Sheet covers over the guide rails of a robot track need supports that let the carriage pass beneath, 1,200 a year. Take the rail's centre line and the floor as datum. The support is screwed to a vertical face 40 mm outboard, with two M6 threads 211 mm up and 40 mm apart. That face runs from 200 to 220 mm up, and the beam under it reaches 50 mm outboard. The covers' underside is at 328 mm. Two covers meet over most supports, each held by M5 screws 3 mm inboard and 25 mm outboard, 28 mm from the joint. The carriage reaches 35 mm outboard and 299 mm high, and the cover's skirt hangs 50 mm outboard. Someone may lean on the cover's inner edge, 25 mm inboard, with 500 N.

Only 15 mm lies between carriage and skirt, so the upright has to be thin: one folded strip of 5 mm S235. It leaves 5 mm to the carriage and 5 mm for the screw heads outside. The top arm reaches 17.5 mm inboard of the rail's centre line, past the inner screws, and its underside is 24 mm over the carriage.

The strip is 80 mm wide, so it carries both covers at a joint with four M5 threads. Leaning with 500 N at a lever of 67.5 mm gives 33.8 N m. At the two 6.6 mm holes low in the upright, where 67 mm of width is left, that is about 120 MPa. The upright leans in by less than 1 mm at the carriage's height.

It is laser-cut, folded once to a 5 mm inside radius and then tapped, so the fold doesn't distort the threads.

CAD program (FreeCAD, mm):

```python
"""Cover bracket. The origin lies on the rail's centre line at the covers' underside, 328 above the floor; +x points outboard."""

import math

import FreeCAD as App
import Part
from FreeCAD import Vector

CLEAR = {4: 4.5, 6: 6.6, 8: 9, 10: 11, 12: 13.5, 16: 17.5, 20: 24}
FOOT_T = 20
FOOT_Z = 30
BEAM_H = 150
BEAM_Z = FOOT_Z + FOOT_T
PAD_W = 80
PAD_Z = BEAM_Z + BEAM_H
COVER_T = 2
COVER_Z = 330
COVER_SCREW_XS, COVER_SCREW_END = (-3, 25), 28
BRACKET_T, BRACKET_R = 5, 5  # the strip's thickness and the fold's inside radius
POST_W = 80
POST_REACH = 60
POST_SCREW_Y = 20
POST_Z, POST_SCREW_Z = PAD_Z + 1, PAD_Z + 11
SIDES = (-1, 1)
POST_X = PAD_W / 2 + BRACKET_T / 2
POST_TOP = COVER_Z - COVER_T
POST_LINE = [
    Vector(POST_X - POST_REACH, -POST_W / 2, -BRACKET_T / 2),
    Vector(POST_X, -POST_W / 2, -BRACKET_T / 2),
    Vector(POST_X, -POST_W / 2, POST_Z - POST_TOP),
]


def folded(line, thickness, radius):
    """The section of a sheet that is folded square along a middle line."""
    start, corner, end = line
    u = (corner - start).normalize()
    v = (end - corner).normalize()
    half = thickness / 2
    centre = corner + (v - u) * (radius + half)

    def bend(r):
        return [centre - v * r, centre + (u - v) * (r / math.sqrt(2)), centre + u * r]

    outer = bend(radius + thickness)
    inner = bend(radius)
    edges = [
        Part.LineSegment(start - v * half, outer[0]),
        Part.Arc(*outer),
        Part.LineSegment(outer[2], end + u * half),
        Part.LineSegment(end + u * half, end - u * half),
        Part.LineSegment(end - u * half, inner[2]),
        Part.Arc(*inner[::-1]),
        Part.LineSegment(inner[0], start + v * half),
        Part.LineSegment(start + v * half, start - v * half),
    ]
    return Part.Face(Part.Wire([e.toShape() for e in edges]))


bracket = folded(POST_LINE, BRACKET_T, BRACKET_R).extrude(Vector(0, POST_W, 0))

holes = [
    Part.makeCylinder(5 / 2, 2 * BRACKET_T, Vector(x, e * COVER_SCREW_END, -1.5 * BRACKET_T))
    for x in COVER_SCREW_XS
    for e in SIDES
]
holes += [
    Part.makeCylinder(
        CLEAR[6] / 2,
        2 * BRACKET_T,
        Vector(POST_X - BRACKET_T, e * POST_SCREW_Y, POST_SCREW_Z - POST_TOP),
        Vector(1, 0, 0),
    )
    for e in SIDES
]

result = bracket.cut(holes)
Part.show(result)
```
